A small laptop rides on a walker in front of the user. The tray must keep it from sliding off when the walker brakes or bumps something, and let it be lifted out by hand.

Use the laptop's centre as datum, x sideways and y toward the user. The laptop is 245 mm wide, 120 deep and 11 thick, on feet 2.5 mm high. Two strips of hook-and-loop tape under it, 60 x 25 mm each, hold it down. Its screen hinges at the edge away from the user and swings out past it. USB plugs enter on the user's right side at y = -30 and -47, about 8 mm above the tray's floor.

The tray lies on a flat ring, 12.7 mm thick, with an inner radius of 216 mm and an outer one of 272 about x = 0, y = 208, and is held by M4 fasteners at x = ±100, y = -30 and 4. Toward the user it overhangs the ring.

The laptop weighs 0.62 kg, and hands rest on it while typing. Five a year.

The laptop needs a floor and low stops, so a folded sheet does it. I choose 5052-H32, 1.9 mm thick, because it bends to an inside radius of 2 mm without cracking; a laser cuts the blank and every hole. In the middle the ring ends at y = -8, so hands on the laptop's near edge press 68 mm beyond it. If they press with 100 N and only 120 mm of the floor's width carries it, the stress is 100 x 68 / (120 x 1.9² / 6) = 94 MPa, well below the sheet's yield point of at least 160.

Three lips stand up: one at each side and one toward the user. The fourth edge stays open for the screen's hinge. That is where the laptop wants to go when the walker brakes or bumps something ahead, and there the tape alone holds it. A bump of 10 g pulls with 0.62 x 9.81 x 10 = 61 N; the two strips have 30 cm², and at a cautious 5 N/cm² in shear they hold 150 N. So the laptop must never ride without its tape. Each lip leaves 1 mm of play, and rises 8 mm above the floor, past more than half of the laptop's body.

The lips are only 36 mm long, centred on their sides. The right one therefore ends at y = -18, and the nearest USB socket starts almost 6 mm further on, so a plug goes in without a cut-out.

Low button-head screws, 2.2 mm high, fit under the laptop, which stands on 2.5 mm feet. The floor stays flat for the tape, and its corners are rounded by 5 mm.

The part in CadQuery (millimetres):

```python
"""Laptop tray. A lip at each side and one toward the user; the screen's hinge overhangs the fourth edge."""

import math

import cadquery as cq

CLEAR = {2.5: 2.9, 3: 3.4, 4: 4.5, 5: 5.5, 6: 6.6}
LAPTOP_W = 245
LAPTOP_L = 120
TRAY_T, TRAY_BEND, TRAY_LIP, TRAY_LIP_L, TRAY_PLAY = 1.9, 2, 10, 36, 1  # the lips end short of the USB plugs
TRAY_SCREWS = [(x, y) for x in (-100, 100) for y in (-30, 4)]
TRAY_HALF = (LAPTOP_W / 2 + TRAY_PLAY - TRAY_BEND, LAPTOP_L / 2 + TRAY_PLAY - TRAY_BEND)  # where the bends begin

outer = TRAY_BEND + TRAY_T
diagonal = math.sqrt(0.5)

tray = (
    cq.Workplane("XY")
    .rect(2 * TRAY_HALF[0], 2 * TRAY_HALF[1])
    .extrude(TRAY_T)
    .edges("|Z")
    .fillet(5)
)
for turn, reach in ((0, TRAY_HALF[0]), (90, TRAY_HALF[1]), (180, TRAY_HALF[0])):
    lip = (
        cq.Workplane("XZ")
        .moveTo(reach, 0)
        .threePointArc((reach + outer * diagonal, outer - outer * diagonal), (reach + outer, outer))
        .lineTo(reach + outer, TRAY_LIP)
        .lineTo(reach + TRAY_BEND, TRAY_LIP)
        .lineTo(reach + TRAY_BEND, outer)
        .threePointArc((reach + TRAY_BEND * diagonal, outer - TRAY_BEND * diagonal), (reach, TRAY_T))
        .close()
        .extrude(TRAY_LIP_L / 2, both=True)
    )
    tray = tray.union(lip.rotate((0, 0, 0), (0, 0, 1), turn))

tray = (
    tray.copyWorkplane(cq.Workplane("XY", origin=(0, 0, TRAY_T)))
    .pushPoints(TRAY_SCREWS)
    .hole(CLEAR[4])
)

result = tray
```
